A robot's left palm is an open tray with the finger actuators inside. This part closes it and carries the thumb. Five a year. Datum: wrist yaw pivot, x toward the thumb, y toward the back of the hand, z up, in mm.

- Tray rim at y −12.3, x ±43, z −79 to −11; its upper corners slope from (x, z) = (±43, −24) to (±22, −11). Pilot holes for 2.2 mm screws at (x, z) = (±28, −18.5), (21, −35), (0, −54), (±22, −75.5).
- Wrist lug: front face y −16, one more pilot hole at z −8. The wrist's side lugs beside it, out to x ±30 and down to z −14, must stay clear.
- Thumb: root pin at (30, −25, −59), pointing 52° outward from straight down, rolled 10° about its length. Its base and actuator reach 62 behind the pin, are 15 wide, and lie 11 before to 8 behind the pin's plane. The base has pilot holes 18 and 50 from the pin, in its back. A lead leaves the actuator's rear.
- A grip pad, 72 × 8, sits across the front at z −68.
- The thumb's actuator pushes with 120 N at most.

The thumb stands at a compound angle on a flat lid. Printed in PA12, its housing and the lid are one piece, with no joint where the thumb's force enters.

The lid is 2.2 mm thick and follows the tray's outline, with its outer edge chamfered. Six screws hold it. A tab reaches up over the wrist's lug and takes a seventh.

A tapering mound encloses the thumb's base and actuator. Its pocket is 16 mm wide, for 0.5 mm of room on each side, with side walls of 2 to 2.5 mm that thicken toward the lid. They thin to 1 mm at the pocket's square front corners, under the mound's rounding, and to 1.5 mm beside the head of the screw at (21, −35). Rounding those pocket corners by 3 mm would keep 2 mm there and still clear the actuator. The thumb's two screws enter from inside the lid, through a 2 mm floor, so their heads don't show in the palm, as the lid's seven do, and the thumb can be fitted before the hand is closed. A 5 mm hole in the mound's upper end lets its cable out toward the wrist.

A ridge 2.5 mm high rims the hollow of the palm. The front stays flat at z = −68 for the grip pad. The upper corners are cut back round the wrist's side lugs.

The model, in build123d:

```python
"""Palm cover left. Shuts the tray, and carries the thumb in its mound."""

import math
from types import SimpleNamespace as Sizes
from build123d import *

CLEARANCE = {2: 2.4, 2.2: 2.6, 2.5: 2.9, 2.9: 3.4, 3: 3.4, 4: 4.5, 5: 5.5, 6: 6.6}
HEAD = {2: 3.8, 2.2: 4.2, 2.5: 4.5, 2.9: 5.5, 3: 5.5, 4: 7, 5: 8.5, 6: 10}
SUNK_HEAD = 2.24  # ISO 10642 head, in diameters
X, Y, Z = Vector(1, 0, 0), Vector(0, 1, 0), Vector(0, 0, 1)
CUT = Mode.SUBTRACT


class Screws:
    """A set of equal screws: where their heads seat, the way they are driven, and the thickness that they pass before the thread."""

    def __init__(self, kind, d, length, grip, way, seats):
        self.kind, self.d, self.length, self.grip, self.way, self.seats = kind, d, length, grip, way, [Vector(p) for p in seats]
        self.name = {"cap": f"Cap screw M{d}x{length}", "sunk": f"Countersunk screw M{d}x{length}", "button": f"Button screw M{d}x{length}",
                     "tapping": f"Tapping screw {d}x{length}"}[kind]

    def mirrored(self, side=-1):
        """The set for the other side of x = 0."""
        return Screws(self.kind, self.d, self.length, self.grip, flip(self.way, side), [flip(p, side) for p in self.seats])

    def seen_from(self, place):
        """The set in the frame of a piece that stands at place."""
        back = place.inverse()
        return Screws(self.kind, self.d, self.length, self.grip, turned_by(back, self.way), [moved_by(back, p) for p in self.seats])


def flip(point, side):
    x, y, z = point
    return Vector(side * x, y, z)


def moved_by(place, point):
    return (place * Location(Vector(point))).position


def turned_by(place, way):
    return moved_by(place, way) - place.position


def aim(origin, z_dir, x_dir=None):
    """A place whose z looks along z_dir; x as near to x_dir as it can be."""
    z_dir = Vector(z_dir).normalized()
    x_dir = Vector(x_dir) if x_dir is not None else X if abs(z_dir.X) < 0.9 else Y
    return Location(Plane(Vector(origin), x_dir=x_dir - z_dir * x_dir.dot(z_dir), z_dir=z_dir))


FOREARM_FRAME = Sizes(inner=15, outer=21, half=8, bar=10)
WRIST_CROSS = Sizes(x=FOREARM_FRAME.inner - 0.1, y=7, lug=16)
PALM = Sizes(half=43, front=-14.5, seam=-12.3, back=13, knuckles=-88, gallery=40)
PALM_SCREWS = Screws("tapping", 2.2, 9.5, PALM.seam - PALM.front, Y, [(x, PALM.front, z) for x, z in ((-28, -18.5), (28, -18.5), (21, -35), (0, -54), (-22, -75.5), (22, -75.5))])
COVER_TAB = Sizes(half=5, thick=2, top=-4.5, bottom=-20)  # of the palm's cover, over the wrist's lug
PALM_HEEL = Sizes(height=2.5, ridge=[(-35, -33, 3), (-22, -53, 6), (-8, -60, 3)])  # it rims the hollow of the palm
TAB_SCREW = Screws("tapping", 2.2, 6.5, COVER_TAB.thick, Y, [(0, -WRIST_CROSS.lug - COVER_TAB.thick, -8)])
FINGER_X, FINGER_SPLAY = (-33, -11, 11, 33), (-2, -1, 1, 2)
THUMB = Sizes(at=(30, -25, -59), out=52, roll=10)
KNUCKLE_SCREWS = Screws("tapping", 2.2, 9.5, 3.5, -Y, [(0, 11.5, z) for z in (18, 50)])
THUMB_SCREWS = Screws("tapping", 2.2, 6.5, 2, -Y, [(0, 10, p.Z) for p in KNUCKLE_SCREWS.seats])  # from inside the palm's cover


def outline(corners):
    """A face through (u, v) corners; a third number rounds that corner."""
    points, runs = [Vector(c[0], c[1]) for c in corners], []
    for k, corner in enumerate(corners):
        here, radius = points[k], corner[2] if len(corner) > 2 else 0
        back, on = (points[k - 1] - here).normalized(), (points[(k + 1) % len(points)] - here).normalized()
        half = math.radians(back.get_angle(on)) / 2
        if radius:
            run = radius / math.tan(half)
            runs.append((here + back * run, here + (back + on).normalized() * (radius / math.sin(half) - radius), here + on * run))
        else:
            runs.append((here,))
    return joined(runs)


def joined(runs):
    """A face from arcs (three points) and corners (one point), with straight lines between them."""
    edges = []
    for run, following in zip(runs, runs[1:] + runs[:1]):
        if len(run) == 3:
            edges.append(Edge.make_three_point_arc(*run))
        if (run[-1] - following[0]).length > 1e-5:
            edges.append(Edge.make_line(run[-1], following[0]))
    return Face(Wire(edges))


def belt(circles):
    """A face whose edge runs anticlockwise round (u, v, radius) circles; a negative radius is a hollow."""
    normals = [math.atan2(b[1] - a[1], b[0] - a[0]) - math.acos((a[2] - b[2]) / math.dist(a[:2], b[:2])) for a, b in zip(circles, circles[1:] + circles[:1])]
    runs = []
    for k, (u, v, radius) in enumerate(circles):
        start, sweep = normals[k - 1], (normals[k] - normals[k - 1]) % math.tau - math.tau * (radius < 0)
        runs.append(tuple(Vector(u + radius * math.cos(start + sweep * t), v + radius * math.sin(start + sweep * t)) for t in (0, 0.5, 1)))
    return joined(runs)


def rect(u0, u1, v0, v1, radius=0):
    return outline([(u0, v0, radius), (u1, v0, radius), (u1, v1, radius), (u0, v1, radius)])


def symmetric(half):
    """All corners of an outline, from those with u >= 0."""
    return [*half, *((-c[0], *c[1:]) for c in reversed(half) if c[0])]


def prism(axis, face, start, end, mode=Mode.ADD, at=Location()):
    """Extrudes a sketch along x (u, v are y, z), y (x, z) or z (x, y)."""
    start, end = sorted((start, end))
    plane = {"x": Plane.YZ.offset(start), "y": Plane.XZ.offset(-end), "z": Plane.XY.offset(start)}[axis]
    extrude(face.moved(at * plane.location), amount=end - start, dir=turned_by(at, plane.z_dir), mode=mode)


def block(x0, x1, y0, y1, z0, z1, mode=Mode.ADD, at=Location()):
    prism("z", rect(x0, x1, y0, y1), z0, z1, mode, at)


def half_section(corners):
    """The sketch of a round piece from (radius, z) corners; a third number chamfers that corner."""
    points, spots = [Vector(c[0], 0, c[1]) for c in corners], []
    for k, corner in enumerate(corners):
        sides = (points[k - 1], points[(k + 1) % len(points)])
        spots += [points[k] + (p - points[k]).normalized() * corner[2] for p in sides] if len(corner) > 2 else [points[k]]
    return Face(Wire.make_polygon(spots))


def bored(corners, spots, way):
    """Cuts holes of one (radius, depth) profile."""
    tool = Solid.revolve(half_section(corners), 360, Axis.Z)
    add([tool.moved(aim(p, way)) for p in spots], mode=CUT)


def holes(diameter, spots, way, depth, lead_in=0):
    """Through holes; lead_in chamfers the mouth."""
    mouth = [(diameter / 2 + lead_in, 0), (diameter / 2, lead_in)] if lead_in else [(diameter / 2, 0)]
    bored([(0, 0), *mouth, (diameter / 2, depth), (0, depth)], spots, way)


def clear(screws, above=0):
    """Clearance holes for a set of screws, with room for the heads so far above their seats."""
    r, deep = CLEARANCE[screws.d] / 2, screws.grip + 0.01
    head = SUNK_HEAD * screws.d / 2 if screws.kind == "sunk" else HEAD[screws.d] / 2 + 0.5
    seat = [(head, 0), (r, head - r)] if screws.kind == "sunk" else [(head, 0), (r, 0)] if above else [(r, 0)]
    bored([(0, -above), *([(head, -above)] if above else []), *seat, (r, deep), (0, deep)], screws.seats, screws.way)


def inset(corners, wall):
    """The corners of an anticlockwise outline, moved inward by wall."""
    points, out = [Vector(c[0], c[1]) for c in corners], []
    for k, corner in enumerate(corners):
        a, b = (points[k] - points[k - 1]).normalized(), (points[(k + 1) % len(points)] - points[k]).normalized()
        p = points[k] + (Z.cross(a) + Z.cross(b)) * (wall / (1 + a.dot(b)))
        radius = corner[2] if len(corner) > 2 else 0
        out.append((p.X, p.Y, radius and max(radius - math.copysign(wall, a.cross(b).Z), 0.6)))
    return out


def skin(rows, wall=0, axis="z", smooth=False):
    """A solid lofted through (station, corners) rows; with wall, the room inside it."""
    planes = {"x": lambda s: Plane.YZ.offset(s), "y": lambda s: Plane.XZ.offset(-s), "z": lambda s: Plane.XY.offset(s)}[axis]
    return Solid.make_loft([outline(inset(corners, wall) if wall else corners).outer_wire().moved(planes(s).location) for s, corners in rows], ruled=not smooth)


def other_hand(part):
    with BuildPart() as piece:
        add(part)
        mirror(about=Plane.YZ, mode=Mode.REPLACE)
    return piece.part


def digit_places():
    """Where the knuckles of the four fingers and the thumb stand on the left hand."""
    return [*(Pos(x, 0, PALM.knuckles) * Rot(0, -splay, 0) for x, splay in zip(FINGER_X, FINGER_SPLAY)), Pos(THUMB.at) * Rot(0, -THUMB.out, 0) * Rot(0, 0, -THUMB.roll)]


def palm_plan():
    return outline(symmetric([(PALM.half, PALM.knuckles + 9, 3), (PALM.half, -24, 8), (22, -11, 4)]))


def digit_pocket(place):
    prism("z", rect(-8, 8, PALM.seam, 8), 0, 64, CUT, place)


side = 1

p, t, lug, thumb = PALM, COVER_TAB, WRIST_CROSS.lug, digit_places()[-1]
mound = [(z, symmetric([(10, -15, 6), (10.5, -2), (foot, 18)])) for z, foot in ((9, 11), (30, 24), (52, 22), (66, 11))]
with BuildPart() as cover:
    prism("y", palm_plan(), p.front, p.seam)
    chamfer(cover.edges().group_by(Axis.Y)[0], 0.8)
    add(skin(mound).moved(thumb))
    for (x0, z0, r0), (x1, z1, r1) in zip(PALM_HEEL.ridge, PALM_HEEL.ridge[1:]):
        foot, crest = (belt([(x0, z0, r0 - less), (x1, z1, r1 - less)]).moved(Plane.XZ.offset(less - p.front).location) for less in (0, PALM_HEEL.height))
        loft([foot, crest], ruled=True)
    prism("y", rect(-t.half, t.half, t.bottom, t.top, 3), -lug - t.thick, p.seam)
    block(-2 * p.half, 2 * p.half, p.seam, p.back, 2 * p.knuckles, 20, CUT)
    prism("y", outline(symmetric([(18.2, -14.3), (2 * p.half, 24)])), -lug, p.back, CUT)  # the wrist's lugs
    digit_pocket(thumb)
    holes(5, [moved_by(thumb, (0, -7, 63))], turned_by(thumb, Z), 6)
    clear(THUMB_SCREWS.seen_from(thumb.inverse()), 10)
    clear(PALM_SCREWS, 30)
    clear(TAB_SCREW)

result = cover.part if side > 0 else other_hand(cover.part)
```
